Design the front end of a hydraulic cylinder, 1,500 a year. From its front face backward along the axis: a rod gland with a 59.96 mm spigot enters 18 mm, and its 104 mm flange takes six M10 screws on an 83 mm circle, one of them on the side that faces the robot's column. A steel barrel, 70 mm outside and 55 mm inside, ends at 65 mm and is welded on. Two steel port blocks, 40 mm wide and reaching from 8 to 62 mm, are welded on opposite sides with their faces 48 mm from the axis; their 8 mm oil ways meet the head at 24 mm. An M12 x 1.5 bursting disc must blow toward the column, at right angles to the blocks. It opens at 315 bar.

The head ties barrel, gland and ports together and is welded in three places, so it is turned from weldable S355.

It is 104 mm across, like the gland's flange, and 75 mm long. A 70.2 mm counterbore takes the last 10 mm of the barrel; the 60 mm bore ahead of it receives the gland. At 315 bar the gland pushes with 31.5 MPa × 2,023 mm² = 64 kN, or 10.6 kN on each M10 screw. Their threads are 22 mm deep, with 6.5 mm of wall to the bore.

Two flats, milled 48 mm from the axis, come out 40 mm wide, just the width of the port blocks. An 8 mm hole leads from each to the bore.

The disc's port lies below one of the gland's screws. It therefore sits 40 mm behind the front face, which leaves about 6 mm between its thread and the tip of the screw hole. A 22 mm spot face gives its seal a flat seat.

CAD program (build123d, mm):

```python
"""Cylinder head. z runs forward along the axis from the cylinder's rear pivot; the front face lies at z = 470."""

import math
from collections import namedtuple
from functools import cache
from build123d import *

X = Vector(1, 0, 0)
Y = Vector(0, 1, 0)
LEAD = 0.5  # lead-in chamfer
PITCH = {3: 0.5, 4: 0.7, 5: 0.8, 6: 1, 8: 1.25, 10: 1.5, 12: 1.75, 16: 2, 20: 2.5}


def spot(origin, axis, x=None):
    """A place whose z points along axis."""
    return Plane(origin, x_dir=x or (Y if abs(Vector(axis).X) > 0.99 else Y.cross(Vector(axis)) if abs(Vector(axis).X) > 0.01 else X), z_dir=axis).location


def polar(r, degrees):
    return r * math.cos(math.radians(degrees)), r * math.sin(math.radians(degrees))


def bolt_circle(place, bolts, z=0):
    """Places on a bolt circle, half a step off the x axis."""
    _, circle, count = bolts
    angles = [(k + 0.5) * 360 / count for k in range(count)] if isinstance(count, int) else count
    return [place * Pos(*polar(circle / 2, a), z) for a in angles]


def outline(corners):
    """A sketch through corners (x, y) or (x, y, radius)."""
    with BuildSketch() as sketch:
        with BuildLine():
            Polyline(*dict.fromkeys(tuple(c[:2]) for c in corners), close=True)
        make_face()
        for x, y, radius in (c for c in corners if len(c) > 2):
            fillet(sketch.vertices().sort_by_distance((x, y, 0))[0], radius)
    face = sketch.face()
    return face if face.normal_at().Z > 0 else -face


def turned(corners, place=Location()):
    """The body that the half section (radius, z) sweeps about the z axis of place."""
    return place * Solid.revolve(Plane.XZ * outline(corners), 360, Axis.Z)


def steps(*lands, inside=False, lead=LEAD):
    """The contour (radius, z) of lands (diameter, from, to), with a lead-in on each edge that stands out."""
    way, points = -1 if inside else 1, []
    for k, (d, z0, z1) in enumerate(lands):
        before, after = (not 0 <= j < len(lands) or way * (d - lands[j][0]) > 3 * lead for j in (k - 1, k + 1))
        points += [(d / 2 - way * lead, z0), (d / 2, z0 + lead)] if before else [(d / 2, z0)]
        points += [(d / 2, z1 - lead), (d / 2 - way * lead, z1)] if after else [(d / 2, z1)]
    return points


def bores(*lands, lead=LEAD):
    return steps(*lands, inside=True, lead=lead)


def half_section(outer, inner=None):
    """The sketch that a turned piece is revolved from."""
    return Plane.XZ * outline(outer + (inner or [(0, outer[0][1]), (0, outer[-1][1])])[::-1])


Drilling = namedtuple("Drilling", "place kind d depth pitch above")


def drilled(places, d, depth, kind="drill", above=0):
    return [Drilling(p, kind, d, depth, 0, above) for p in places]


def tapped(places, m, depth, pitch=None, above=0):
    return [Drilling(p, "tap", m, depth, pitch or PITCH[m], above) for p in places]


def pilot_drill(hole):
    """Diameter and full-diameter depth of the drill that opens a hole."""
    return {"tap": (hole.d - hole.pitch, hole.depth + 2 * hole.pitch), "ream": (hole.d - 0.25, hole.depth + 1)}.get(hole.kind, (hole.d, hole.depth))


@cache
def hole_body(hole):
    (d, depth), r = pilot_drill(hole), hole.d / 2
    core = [(d / 2, -hole.depth), (d / 2, -depth)] if d < hole.d else []
    return turned([(0, hole.above), (r, hole.above), (r, -hole.depth), *core, (0, -depth - 0.3 * d * (hole.kind != "flat"))])


def hole_bodies(holes):
    return [h.place * hole_body(h._replace(place=None)) for h in holes]


def flat(at, turn=0):
    """What a flat at that distance from the axis takes off."""
    return Rot(0, 0, turn) * Pos(at, -100, -600) * Solid.make_box(60, 200, 1200)


CYLINDER_D = 70
HEAD_BORE = 60
TUBE_ENDS = (58, 405)
HEAD_END, HEAD_FLAT, PORT_Z = 470, 48, 446
CYLINDER_HEAD = steps((104, 395, HEAD_END), lead=1.5), bores((CYLINDER_D + 0.2, 395, TUBE_ENDS[1]), (HEAD_BORE, TUBE_ENDS[1], HEAD_END), lead=1)
GLAND_BOLTS = (10, 83, 6)
BURST_AT = spot((0, -50, PORT_Z - 16), -Y)  # the bursting disc blows toward the column
HEAD_HOLES = [*tapped(bolt_circle(Pos(0, 0, HEAD_END), GLAND_BOLTS), 10, 22), *drilled([spot((i * HEAD_FLAT, 0, PORT_Z), X * i) for i in (-1, 1)], 8, HEAD_FLAT - HEAD_BORE / 2 + 2),
              *drilled([BURST_AT * Pos(0, 0, 2)], 22, 2, "flat"), *drilled([BURST_AT], 8, 23), *tapped([BURST_AT], 12, 13, 1.5)]
contours = CYLINDER_HEAD
holes = HEAD_HOLES
cuts = [flat(HEAD_FLAT, turn) for turn in (0, 180)]

with BuildPart() as piece:
    revolve(half_section(*contours))
    if holes or cuts:
        add([*cuts, *hole_bodies(holes)], mode=Mode.SUBTRACT)

result = piece.part
```
